Hinge lug for a tilting fan duct; two per machine, 24 a year. The duct is a 3 mm steel cone, 465 mm in outside radius at its inlet and narrowing by 0.12 mm per mm. A 10 mm rod is welded round its outside, from 1 to 11 mm from the inlet plane. The hinge axis runs crosswise, 22.5 mm from the inlet plane toward the outlet and 343.6 mm below the duct's axis. On each side a 30 mm pin reaches in from the hull to 374 mm from the duct's centre plane. It turns in a bronze bush, 36 mm outside, whose 3.6 mm flange lies outboard of your part. Flange and lug must stay within 397 mm of the centre plane. Each lug carries up to 10 kN in any direction in its own plane. The load has to enter the thin cone without denting it, and both pins must line up.

The pin lies some 76 mm straight below the cone, and thin sheet wants a long seam. So the lug is an upright plate whose top edge follows the cone over 176 mm of its length, from 24 to 200 mm from the inlet plane, and narrows down to an eye.

Welded to the bare cone, the lug would dent it. 10 kN along the duct would act 95 mm below the seam's middle, and their 950 N m would load its ends with 6 x 950,000 / 176² = 184 N/mm. At the front end some 95 N/mm of that would press square on the sheet. Even if the sheet were held 20 mm to each side, it would bend at 95 x 40 / 8 / 1.5 = 320 MPa, and the cone's S235 yields at 235. So an 8 mm S355 pad lies between lug and cone, rolled to the cone and welded all round. It measures 150 mm round the cone, with the lug along its middle, and runs from 16 to 240 mm from the inlet plane; its seam at the inlet end fills the 5 mm left beside the rod. The pad is a piece of its own, and is asked of the cone's designer. The lug's top edge is cut to the pad's outside, 8 mm further from the duct's axis.

In the worst direction 10 kN act some 150 mm from the pad's middle. They load the ends of its seam with 1,500,000 / (150 x 224 + 224² / 3) + 10,000 / 748 = 43 N/mm, of which up to 28 press square on the sheet. Held 20 mm to each side, the sheet bends at 28 x 40 / 8 / 1.5 = 93 MPa, and held only 50 mm to each side it still stays under 235. The lug's own seam has its middle 120 mm from the pin, and its end loads the pad with 6 x 1,200,000 / 176² + 10,000 / 176 = 289 N/mm, 173 of them square. Between its long seams the pad bends at 173 x 150 / 8 / 10.7 = 303 MPa, and its S355 yields at 355.

The lug is S355, 16 mm thick, and stands from 377 to 393 mm off the centre plane, within the room that pin and flange leave. On a 30 mm pin, 10 kN press the bush with 21 MPa. The eye is 72 mm across, which leaves 18 mm round the 36 mm seat.

Laser cutting makes the curved edge and the eye in one pass. Welding moves the lug, so the two seats are reamed in line afterwards. A seat cut at its finished 36 mm would leave nothing to true up, so the laser cuts it at 30 mm; the 3 mm left all round is bored out in line before reaming. The hinge axis crosses the cone between the lugs, so no bar passes through both seats. Each is bored and reamed from its outer side, and the boring mill's table turns the duct half round in between, without unclamping it.

CAD program (build123d, mm):

```python
"""Ear. Hinge ear; its top edge follows the pad on the cone at the plate's inner face. The seat is drawn as the laser cuts it; both are bored and reamed in line after welding.
x runs from the inlet plane toward the outlet, and z up from the duct's axis; y = 0 is the plate's own middle, 385 from the duct's centre plane."""

from math import atan, degrees, radians, sqrt, tan
from build123d import *

DECK_Z = 1150
SKIN = 2
RAIL_HEIGHT = 60
RAIL_Z = DECK_Z - SKIN - RAIL_HEIGHT / 2
INLET_AT = (-12, 1440)
TILT = 17
DUCT_LENGTH = 1050
INLET_R = 465
OUTLET_R = 339
TAPER = degrees(atan((INLET_R - OUTLET_R) / DUCT_LENGTH))
HINGE_X = 110
EAR_Y = 385
EAR_WALL = 16
PAD_WALL = 8  # of the pad between ear and cone
SEAT_D = 36  # finished
SEAT_STOCK = 3  # left all round by the laser, for boring in line
CUT = Mode.SUBTRACT


def shell_r(s):
    return INLET_R - s * tan(radians(TAPER))


def pad_r(s):
    """Outside of the pad, whose thickness is measured square to the cone's skin."""
    return shell_r(s) + PAD_WALL * sqrt(1 + tan(radians(TAPER)) ** 2)


DUCT = Pos(INLET_AT[0], 0, INLET_AT[1]) * Rot(0, -TILT, 0)
HINGE = (DUCT.inverse() * Pos(HINGE_X, 0, RAIL_Z)).position

inner = EAR_Y - EAR_WALL / 2
seam = [(s, -sqrt(pad_r(s) ** 2 - inner**2)) for s in (24, 110, 200)]
with BuildPart() as ear:
    with BuildSketch(Plane.XZ):
        with BuildLine():
            ThreePointArc(*seam)
            Polyline(seam[2], (seam[2][0] + 4, seam[2][1] - 18), (HINGE.X + 22, HINGE.Z - 28), (HINGE.X - 33, HINGE.Z + 14), seam[0])
        make_face()
        with Locations((HINGE.X, HINGE.Z)):
            Circle(36)
            Circle(SEAT_D / 2 - SEAT_STOCK, mode=CUT)
    extrude(amount=EAR_WALL / 2, both=True)

result = ear.part
```
